Below a model larynx, the airway must continue as a windpipe and divide toward two lungs. With the larynx's end face as datum, its soft socket is 19 mm across and 12 mm deep. A rigid cartilage shell round the larynx ends at that face with an opening 23.4 mm wide and must be kept from sliding off. From 6 to 16 mm past the face, a guide 28.4 mm wide inside surrounds the windpipe. Two hoses with 15.6 mm cuffs leave at 25° to each side and are plugged in 14 mm deep, bonded with silicone adhesive. A breathing tube 10.9 mm outside enters the windpipe, and bag pressure must not leak. Each product uses two; 4,000 are needed yearly.

It has to bond to a silicone larynx and keep its shape round the hoses, so it is a firm silicone, compression moulded in one piece without seams to leak.

An 18.9 mm spigot, 12 mm long, is bonded into the larynx. Just past the face, a 26 mm collar overlaps the cartilage's opening by 1.3 mm all round and keeps the shell on. It still passes inside the guide. The windpipe is 23 mm outside with a 15.4 mm bore, which leaves room round a 10.9 mm tube. With a bore straight to its end, the spigot would stand 1.8 mm inward of the larynx's 19 mm socket, and a tube that slides down along the wall could catch on it. So the bore opens there as a cone, from 15.4 mm to 18 mm over the 5 mm next to the spigot's end. That leaves a step of 0.5 mm, which a tube's rounded tip rides over, and a rim 0.45 mm thick, which the larynx backs all round.

It forks 37 mm past the face, well clear of the guide. The branches are 19.5 mm outside and 42 mm long. Their last 14 mm open to 15.7 mm, 0.1 mm over the hose cuffs for the adhesive that seals them, with a thickened ring near the mouth. A small round pip marks each branch.

The two mould halves part through the plane of the fork, and three pins meet inside it.

The part in CadQuery (millimetres):

```python
"""Trachea. Windpipe and the two bronchi, of 60 Shore A; its collar keeps the cartilage on the larynx."""

import math
import cadquery as cq

SIDES = (-1, 1)
AIRWAY_WALL = 2.5
LARYNX_ROWS = [(18, 12, 17, 29, 41.5), (34, 14, 16, 29, 42), (48, 15.5, 17, 31, 45), (60, 16, 19.5, 35, 50), (72, 15.5, 21.8, 37, 52), (95, 13.5, 22.6, 36, 49), (112, 12, 23, 35, 47), (124, 12, 23, 35, 47)]
BOND = 0.1
TRACHEA_D = 23
TRACHEA_BORE = 15
TRACHEA_L = 37
LEAD_IN = (18, 5)  # the bore's cone at the spigot's end, which guides a breathing tube in: its mouth and length
BRONCHUS_ANGLE, BRONCHUS_L, BRONCHUS_D = 25, 42, 19.5
PIP = (5, 0.8, 27)  # a round pip on each bronchus: diameter, height, and distance from the fork
TRACHEA_LAP, PLUGGED, HOSE_CUFF_D = 12, 14, 15.6  # how deep the trachea sits in the larynx, and a hose in its socket; the small hoses' cuffs


def outline(corners, plane):
    """A closed outline from corners (u, v) or (u, v, radius); the first corner is sharp."""
    wire = cq.Workplane(plane).moveTo(*corners[0])
    for before, here, after in zip(corners, corners[1:], corners[2:] + corners[:1]):
        if len(here) == 2:
            wire = wire.lineTo(*here)
            continue
        p, radius = cq.Vector(*here[:2]), here[2]
        a, b = (cq.Vector(*before[:2]) - p).normalized(), (cq.Vector(*after[:2]) - p).normalized()
        half = math.acos(a.dot(b)) / 2
        reach = radius / math.tan(half)
        start, end = p + a * reach, p + b * reach
        middle = p + (a + b).normalized() * (radius / math.sin(half) - radius)
        wire = wire.lineTo(start.x, start.y).threePointArc((middle.x, middle.y), (end.x, end.y))
    return wire.close()


def turned(profile, plane="XY"):
    """A body of revolution about y, from corners (r, y)."""
    return outline(profile, plane).revolve(360, (0, 0, 0), (0, 1, 0))


def on_bronchus(body, side):
    """A body along y, moved to the fork and leaned to one side."""
    return body.rotate((0, 0, 0), (0, 0, 1), -side * BRONCHUS_ANGLE).translate((0, TRACHEA_L, 0))


def trachea_bores():
    """The windpipe's bore with its lead-in, and the two bronchi with the sockets for their hoses."""
    mouth, length = LEAD_IN
    bore, r, socket = (TRACHEA_BORE + 0.4) / 2, TRACHEA_BORE / 2, (HOSE_CUFF_D + BOND) / 2
    windpipe = turned([(0, -TRACHEA_LAP), (mouth / 2, -TRACHEA_LAP), (bore, length - TRACHEA_LAP), (bore, TRACHEA_L + 6), (0, TRACHEA_L + 6)])
    branch = turned([(0, 0), (r, 0), (r, BRONCHUS_L - PLUGGED), (socket, BRONCHUS_L - PLUGGED), (socket, BRONCHUS_L), (0, BRONCHUS_L)], "ZY")
    return [windpipe, *(on_bronchus(branch, side) for side in SIDES)]


socket = 2 * (LARYNX_ROWS[-1][1] - AIRWAY_WALL)
trachea = turned([(0, -TRACHEA_LAP), ((socket - BOND) / 2, -TRACHEA_LAP), ((socket - BOND) / 2, 0), (TRACHEA_D / 2 + 1.5, 0), (TRACHEA_D / 2 + 1.5, 1), (TRACHEA_D / 2, 2.5), (TRACHEA_D / 2, TRACHEA_L + 4, 10), (6, TRACHEA_L + 12), (0, TRACHEA_L + 12)])
r = BRONCHUS_D / 2
branch = turned([(0, 0), (r, 0), (r, BRONCHUS_L - 9), (r + 1.2, BRONCHUS_L - 7, 1.5), (r + 1.2, BRONCHUS_L - 3, 1.5), (r - 0.3, BRONCHUS_L), (0, BRONCHUS_L)], "ZY")
pip = cq.Workplane("XY", origin=(0, PIP[2], 0)).circle(PIP[0] / 2).extrude(r + PIP[1])
for side in SIDES:
    trachea = trachea.union(on_bronchus(branch, side)).union(on_bronchus(pip, side))
for bore in trachea_bores():
    trachea = trachea.cut(bore)

result = trachea
```
